Two preloaded ball bearings in a robot's elbow must be clamped in their housing from above. Heights are measured from the bearings' top face.

1. Each bearing is 25 × 37 × 7 mm. The outer ring's face reaches inward to 32.8 mm, and the inner ring's outward to 29.2 mm.
2. The aluminium housing is a boss 56 mm across, and its top lies 0.8 mm down. The pair may be up to 0.5 mm narrower than nominal, and must still be clamped.
3. A lid lies just above the boss, from 0 to 3.04 mm, with a 57 mm hole round the clamp's place.
4. A turning nose of 28.5 mm passes through the middle. Above it a disc of 62 mm turns at a height of 4 mm.
5. The joint carries a tilting moment of about 7 N m.
6. Clean room; 150 a year.

The clamp must press on the outer ring only. A flat ring with a 33.5 mm hole covers 1.75 mm of that ring's face and stays 2.5 mm clear of the turning nose.

The disc above leaves 4 mm. I use 3.04 mm stainless 304, laser-cut, which leaves just under 1 mm of air. That rules out raised heads, so four M3 screws are countersunk, on a 45.5 mm circle in the wall of the boss. The outside is 56 mm, equal to the boss and clear of the lid.

The ring bridges the 0.8 mm gap to the housing and touches only the bearings. With a pair 0.5 mm short it still has 0.3 mm left to pull down. The screws therefore bend the ring a little, which is why I want thick steel here and not thin sheet.

CAD program (CadQuery, mm):

```python
"""Elbow ring."""

import cadquery as cq

CLEAR = {3: 3.4, 4: 4.5, 5: 5.5, 6: 6.6}  # ISO 273, medium
PLATE_T = 3.04
ELBOW_BEARING = (25, 37, 7)
HOUSING_BOSS = 56
ELBOW_RING_PCD = 45.5

size = 3
head = 2.24 * size  # ISO 10642

clamp = (
    cq.Workplane("XY")
    .circle(HOUSING_BOSS / 2)
    .circle((ELBOW_BEARING[1] - 3.5) / 2)
    .extrude(PLATE_T)
    .faces(">Z")
    .workplane(origin=(0, 0, PLATE_T))
    .polarArray(ELBOW_RING_PCD / 2, 0, 360, 4)
    .cskHole(CLEAR[size], head, 90)
)

result = clamp
```
